Two motor units lie end to end on one axis in a wearable walking aid. This part joins them and lets their leads out. Datum: the axis and the plane midway between the units; angles run from straight down toward the wearer.

- Each unit offers a spigot 47.37 mm across, which ends 3 mm from the mid-plane, and a stop face 8 mm from the mid-plane.
- Each spigot has three radial M2.5 threads, 5.5 mm from the mid-plane, at 60°, 180° and 300°.
- The units can twist against each other with 15 N m, reversing at every step.
- Two 3 mm leads leave at the mid-plane, at 10°. Their 15.4 mm wide plugs are already fitted.
- A slit rubber grommet made for a 9 mm hole, with a flange on the outside only, goes round the leads last.
- Nothing may stand beyond 54 mm across.
- Dry, inside a closed housing.
- 3,000 a year.

The stop faces fix the length at 16 mm, and the spigots ask for a true bore. I turn the part from 6061-T6 tube: 47.4 mm bore, 50 mm outside, so the spigots enter with 0.03 mm clearance and the wall is 1.3 mm.

Six 2.7 mm holes are drilled in a jig. If the screws carry all 15 N m, each of three takes 15,000 / (3 × 24.35) = 205 N at the middle of the wall, which presses on it with about 63 MPa. The holes are 0.2 mm larger than the screws, so whether the joint creeps under reversing torque has to be tested.

The plugs can't pass a 9 mm hole. I therefore mill a 4 mm slot from the hole to one end, and the 3 mm leads are laid in sideways. The other end keeps 3.5 mm of unbroken wall beside the hole.

The part in build123d (millimetres):

```python
"""Centre sleeve. Z runs along the axis from the mid-plane, X points straight down and Y toward the wearer. The port is open to the +Z end, so that the motor units' leads are laid in sideways with their plugs on."""

import math
from build123d import *

DRIVE_D = 50
MOTOR_BORE = 47.4
COVER_COLLAR = (8, 9)
RIM_SCREWS, RIM_ANGLES = (5.5, 11.5), (60, 180, 300)
SLEEVE_PORT = 9
SLEEVE_PORT_ANGLE = 10
SLEEVE_SLOT = 4


def sin(degrees):
    return math.sin(math.radians(degrees))


def cos(degrees):
    return math.cos(math.radians(degrees))


def polar(radius, angle):
    return radius * cos(angle), radius * sin(angle)


def turned(profile):
    """The half section (r, z) of a turned piece, for revolve."""
    return Face(Wire.make_polygon([(r, 0, z) for r, z in profile]))


def radial(angle, z, radius):
    """A place on the sleeve's side whose z points outward."""
    return Plane((*polar(radius, angle), z), x_dir=(0, 0, 1), z_dir=(*polar(1, angle), 0)).location


def bushing(bore, outside, start, end, edge=0.3):
    """The half section of a plain ring with broken edges."""
    a, b = bore / 2, outside / 2
    return [(a + edge, start), (b - edge, start), (b, start + edge), (b, end - edge), (b - edge, end), (a + edge, end), (a, end - edge), (a, start + edge)]


def sleeve_profile():
    return bushing(MOTOR_BORE, DRIVE_D, -COVER_COLLAR[0], COVER_COLLAR[0])


with BuildPart() as sleeve:
    revolve(turned(sleeve_profile()), Axis.Z)
    with Locations(*[radial(angle, way * RIM_SCREWS[0], DRIVE_D / 2) for angle in RIM_ANGLES for way in (1, -1)]):
        Cylinder(1.35, 6, mode=Mode.SUBTRACT)
    with Locations(radial(SLEEVE_PORT_ANGLE, 0, DRIVE_D / 2)):
        Cylinder(SLEEVE_PORT / 2, 6, mode=Mode.SUBTRACT)
        Box(SLEEVE_PORT, SLEEVE_SLOT, 6, align=(Align.MIN, Align.CENTER, Align.CENTER), mode=Mode.SUBTRACT)

result = sleeve.part
```
